Hollow shaft of a robot joint's motor: 8.8 N m, 1,694 rpm, 500 a year. A 27 mm tube passes through it. Depths run rearward from the front bearing's front face.

- Two pairs of ball bearings, 50 bore, 7 wide each: 0 to 14 and 45.5 to 59.5. The inner rings, 54.5 outside, must slide on and be clamped by the neighbours.
- Rotor: 60 bore, 25 long, from 19.5, bonded; it turns in a 74 bore.
- Gear cam in front: back face at −1.5, pressing the first ring through a 1.5 spacer. Its 33.99 spigot reaches back to 21.5. Six M3 screws on 40 reach back to 4.5; a 3 × 10 pin at 30° stands half in each part.
- Brake disc behind: 50.01 bore, its hub pressing the last ring through a 0.5 shim, which is chosen from 0.4 to 1.2 to set the brake's gap. Its web, 2.5 thick, lies at 69.5, with six M2.5 × 8 screws on 40 and a like pin at 30°.

The wall between the 34 bore and the 50 journals is 8 mm, and both ends need threads in it. I take 7075-T6 for those threads and for low inertia, turned from bar. Rear journal, rotor seat and bore are cut first, and the front journal is trued to them.

The journals are 49.99, so the rings slide on cold. Shoulders of 54 stop them without touching the shields.

The neighbours must squeeze the rings and not the shaft, so the shaft ends short: 0.3 behind the cam's face in front, and 0.5 ahead of the disc's web at the rear. Otherwise the screws would go tight with the rings loose.

The rotor slides on from the rear, over the 54 shoulder, onto a 59.96 seat. It is bonded against a collar of 64, 2 mm thick, which sets its place under the stator. Threads are 7 deep for M3 and 6 for M2.5, and the pins are pressed in 5 deep.

The model, in CadQuery:

```python
"""Motor shaft. Its z runs rearward from its own front face, which lies at -1.2 in the brief's depths.

Names that end in _Z are measured from the joint's output face: take off 51.5 for the brief's depths.
"""

import cadquery as cq

# threads: d, pitch, core
M2_5 = (2.5, 0.45, 2.05)
M3 = (3, 0.5, 2.5)
RUN_OUT = 3  # pitches of core hole under a blind thread
PILOT_PLAY = 0.04  # H7/g6, off the spigot
CLOSE_PLAY = 0.01  # H6/h5, where a fit centres the gear's mesh or the rotor
LEAD_IN, EDGE = 0.5, 0.3
SETTING = 0.3  # between faces that must not meet, whatever the stacked tolerances
MAIN_BORE, MAIN_WIDTH = 50, 7
FRONT_PAIR_Z, REAR_PAIR_Z = 51.5, 97
FRONT_PAIR_END_Z = FRONT_PAIR_Z + 2 * MAIN_WIDTH
SHOULDER_D = 54
JOURNAL_D = MAIN_BORE - CLOSE_PLAY  # the inner rings slide on cold and are clamped; the warm shaft leaves them their C3 clearance
SPACER_T = 1.5
DOWEL_PRESS = 2.98
DOWEL_DEPTH = 5
CAM_HUB_END_Z = FRONT_PAIR_Z - SPACER_T
STACK_Z = 71
STACK_L = 25
ROTOR_BORE = 60
SHAFT_Z, SHAFT_END_Z, SHAFT_BORE = CAM_HUB_END_Z + SETTING, 120.5, 34
# hole patterns: circle, count, start
SHAFT_SCREWS, CAM_THREAD_DEPTH, DISC_THREAD_DEPTH = (40, 6, 0), 7, 6
SHAFT_DOWEL = (SHAFT_SCREWS[0], 1, 30)
SHAFT_SECTION = [
    (SHAFT_BORE, SHAFT_Z, LEAD_IN), (JOURNAL_D, SHAFT_Z, LEAD_IN), (JOURNAL_D, FRONT_PAIR_END_Z),
    (SHOULDER_D, FRONT_PAIR_END_Z), (SHOULDER_D, STACK_Z - 2), (ROTOR_BORE + 4, STACK_Z - 2, EDGE), (ROTOR_BORE + 4, STACK_Z),
    (ROTOR_BORE - PILOT_PLAY, STACK_Z), (ROTOR_BORE - PILOT_PLAY, STACK_Z + STACK_L, LEAD_IN), (SHOULDER_D, STACK_Z + STACK_L),
    (SHOULDER_D, REAR_PAIR_Z), (JOURNAL_D, REAR_PAIR_Z), (JOURNAL_D, SHAFT_END_Z, LEAD_IN), (SHAFT_BORE, SHAFT_END_Z, LEAD_IN)]
REARWARD, FORWARD = 1, -1


def corners(section):
    """A half section as (radius, z from its front face), with its chamfers drawn."""
    front = min(point[1] for point in section)
    plain = [cq.Vector(point[0] / 2, point[1] - front) for point in section]
    points = []
    for k, here in enumerate(plain):
        if len(section[k]) == 2:
            points.append(here)
        else:
            points += [here + (other - here).normalized() * section[k][2] for other in (plain[k - 1], plain[(k + 1) % len(plain)])]
    return [(point.x, point.y) for point in points]


def drill(body, pattern, d, z, depth, way=REARWARD):
    circle, count, start = pattern
    holes = (
        cq.Workplane("XY", origin=(0, 0, z))
        .polarArray(circle / 2, start, 360, count)
        .circle(d / 2)
        .extrude(way * depth)
    )
    return body.cut(holes)


def tap_blind(body, pattern, thread, z, depth, way=REARWARD):
    d, pitch, core = thread
    body = drill(body, pattern, core, z, depth + RUN_OUT * pitch, way)
    return drill(body, pattern, d, z, depth, way)


length = SHAFT_END_Z - SHAFT_Z
shaft = cq.Workplane("XZ").polyline(corners(SHAFT_SECTION)).close().revolve(360, (0, 0), (0, 1))
shaft = tap_blind(shaft, SHAFT_SCREWS, M3, 0, CAM_THREAD_DEPTH)
shaft = drill(shaft, SHAFT_DOWEL, DOWEL_PRESS, 0, DOWEL_DEPTH)
shaft = tap_blind(shaft, SHAFT_SCREWS, M2_5, length, DISC_THREAD_DEPTH, FORWARD)
shaft = drill(shaft, SHAFT_DOWEL, DOWEL_PRESS, length, DOWEL_DEPTH, FORWARD)

result = shaft
```
